1,000 a year: a housing for the light bars in a barn robot's hood.

- Datum: the outer face of the hood's sheet, at the light's centre.
- Hood: 1.9 mm steel sheet with a window of 116.8 × 26.8 mm, and two holes for M5 bolts, 136 mm apart on the long axis. The housing goes in from behind.
- Lens: clear-edged acrylic, 110 × 20 × 3 mm, glued in from the front. It may stand at most 2 mm proud of the sheet.
- Circuit board with LEDs: 100 × 15 × 1.6 mm, fitted from the front before the lens. Two 3.2 mm holes, 91 mm apart, for 2.9 × 9.5 mm tapping screws. The LEDs need 5 mm of air above the board.
- A thin two-core cable leaves at the rear.
- Daylight, damp, dust and acid air; no load but its own weight and shocks.

Lens seat, board pocket, screw bosses and flange in one piece, a thousand times a year, justify a simple mould. ASA stands daylight and damp without a coat.

The mould opens straight along the light's axis, so all walls have 1.5° of draft and there are no undercuts. Only the four round holes are straight; they are short, and polished pins form them. The bezel, 116 × 26 mm, fills the window and stands 1 mm proud. Behind the sheet a flange of 154 × 34 mm takes the M5 bolts.

The lens lies in a 3 mm recess, on a ledge 2 mm wide at its long sides. Below it a pocket of 101 × 16 mm holds the board with 0.5 mm all round, and leaves 6.4 mm of air over it.

Walls and floor are about 2.6 mm, so they cool evenly. The screws need more depth than that, so two bosses stand out at the rear, with closed pilot holes of 2.2 mm. The cable leaves through a 6 × 10 mm window, which is sealed afterwards.

The model, in build123d:

```python
"""Light housing. z = 0 is the hood's outer face: the bezel stands in the window, the flange is bolted behind it."""

from build123d import *

SKIN = 1.9
SHEET = 3.04
CLEAR = {3: 3.4, 4: 4.5, 5: 5.5, 6: 6.6, 8: 9, 10: 11, 12: 13.5}
TAPPING_PILOT = 2.2
LIGHT, LIGHT_BOLT_SPAN, LIGHT_PROUD, LIGHT_DEEP = (116, 26), 136, 1, 21
LENS = (110, 20, 3)
LIGHT_BOARD_Z = -10
LIGHT_SCREW_SPAN = 91
LIGHT_FLANGE, LIGHT_WELL, LIGHT_WALL, LIGHT_PILOT, DRAFT = (154, 34), (101, 16), 2.6, 8.6, 1.5
SIDES = (1, -1)  # the light's two ends, along x


def pierce(places, d, depth=8):
    """Round holes in the piece that is being built, square to each place."""
    with Locations(*places):
        Cylinder(d / 2, 2 * depth, mode=Mode.SUBTRACT)


def ends_of(at, span):
    return [at * Pos(side * span / 2, 0) for side in SIDES]


LIGHT_SCREWS = [(side * LIGHT_SCREW_SPAN / 2, 0) for side in SIDES]

ledge, floor = LIGHT_PROUD - LENS[2], LIGHT_BOARD_Z - LIGHT_WALL
with BuildPart() as housing:
    with BuildSketch(Plane.XY.offset(-SKIN)):
        RectangleRounded(*LIGHT, 2)
    extrude(amount=SKIN + LIGHT_PROUD, taper=DRAFT)
    with BuildSketch(Plane.XY.offset(-SKIN)):
        RectangleRounded(*LIGHT_FLANGE, 6)
    extrude(amount=-SHEET, taper=DRAFT)
    with BuildSketch(Plane.XY.offset(floor)):
        RectangleRounded(*(size + 2 * LIGHT_WALL for size in LIGHT_WELL), 1 + LIGHT_WALL)
    extrude(amount=-floor - SKIN, taper=-DRAFT)
    with BuildSketch(Plane.XY.offset(floor)):  # bosses for the board's screws
        with Locations(*LIGHT_SCREWS):
            Circle(3.2)
    extrude(amount=-floor - LIGHT_DEEP, taper=DRAFT)
    with BuildSketch(Plane.XY.offset(ledge)):
        RectangleRounded(LENS[0] + 0.4, LENS[1] + 0.4, 2)
    extrude(amount=LENS[2], taper=-DRAFT, mode=Mode.SUBTRACT)
    with BuildSketch(Plane.XY.offset(LIGHT_BOARD_Z)):
        RectangleRounded(*LIGHT_WELL, 1)
    extrude(amount=ledge - LIGHT_BOARD_Z, taper=-DRAFT, mode=Mode.SUBTRACT)
    with BuildSketch(Plane.XY.offset(floor)):  # window for the leads, plugged with silicone
        RectangleRounded(6, 10, 2)
    extrude(amount=LIGHT_WALL, taper=-DRAFT, mode=Mode.SUBTRACT)
    pierce(ends_of(Pos(0, 0, LIGHT_BOARD_Z), LIGHT_SCREW_SPAN), TAPPING_PILOT, LIGHT_PILOT)
    pierce(ends_of(Pos(), LIGHT_BOLT_SPAN), CLEAR[5])

result = housing.part
```
